Inside a BNC jack on a vacuum feedthrough, this contact grips the plug's centre pin. z counts from the flange's sealing face; the plug comes from +z.

- Pin 1.32 to 1.37 mm.
- Mounted on a 1.4 mm tenon, z = 34.5 to 36.5, against a 2.2 mm collar; laser-welded to the collar after the furnace work.
- Surrounded by an insulator of 2.65 bore whose tip, at z = 45.3, may shift back by 0.2. The contact must stay behind it.
- The mounting may put its tip up to 0.2 mm off centre, while the plug holds the pin central.
- Many matings; bakes at 450 °C unplugged; 2 A.
- 300 a year.

Run-out settles the material. The largest pin, centred, spreads each finger by 0.12 mm; with the tip 0.2 mm off centre, one finger may be pushed 0.32 mm. Over a 7 mm spring length that is 3 × 205 000 × 0.32 × 0.25 / 7² = 1000 MPa. Annealed bar would take a set, so the rod is alloy 625 cold drawn to 1100 MPa yield. The margin is thin and needs a test. The alloy also keeps its spring through the bake. It is gold plated, since bare it would grow an oxide film there and make a poor contact.

Two crossed slits, 0.35 mm wide and 7.5 long, make four fingers that hold the pin from all sides. The grip is 1.15 mm, so even the smallest pin spreads each finger by 0.09 mm. A 30 degree lead-in guides it.

The piece is turned to 2.2 mm outside, with a 1.45 mm bore over the tenon. The slits start 1 mm beyond the tenon's end. The tip is at z = 45.0, behind the insulator at either end of its play.

The model, in FreeCAD:

```python
"""BNC socket."""

from math import radians, tan
import FreeCAD as App
import Part
from FreeCAD import Vector

SEAT_PLAY = 0.05
BNC_Z = 48.5
REFERENCE_Z = BNC_Z - 8.4
TENON_D = 1.4
TENON_Z = 34.5
SOCKET_D = 2.2
GRIP_L = 0.65
LEAD_IN, LEAD_ANGLE = 0.2, 30  # a side; with these slits a pin would lock only at a friction over 0.85
LEAD_L = LEAD_IN / tan(radians(LEAD_ANGLE))
BNC_SOCKET_BORE_D, BNC_GRIP_D, BNC_SLIT_W, BNC_SLIT_L = TENON_D + SEAT_PLAY, 1.15, 0.35, 7.5
SET_BACK = 0.3
BNC_CORE_Z = REFERENCE_Z + 5.2
BNC_TIP_Z = BNC_CORE_Z - SET_BACK

length = BNC_TIP_Z - TENON_Z
base = Vector(0, 0, TENON_Z)
socket = Part.makeCylinder(SOCKET_D / 2, length, base)
socket = socket.cut(Part.makeCylinder(BNC_SOCKET_BORE_D / 2, length - GRIP_L, base))
socket = socket.cut(Part.makeCylinder(BNC_GRIP_D / 2, length, base))
lead = Part.makeCone(BNC_GRIP_D / 2, BNC_GRIP_D / 2 + LEAD_IN, LEAD_L, Vector(0, 0, BNC_TIP_Z - LEAD_L))
socket = socket.cut(lead)

slit_z = BNC_TIP_Z - BNC_SLIT_L
for x, y in ((BNC_SLIT_W, 2 * SOCKET_D), (2 * SOCKET_D, BNC_SLIT_W)):  # four fingers
    socket = socket.cut(Part.makeBox(x, y, BNC_SLIT_L, Vector(-x / 2, -y / 2, slit_z)))

result = socket
Part.show(result)
```
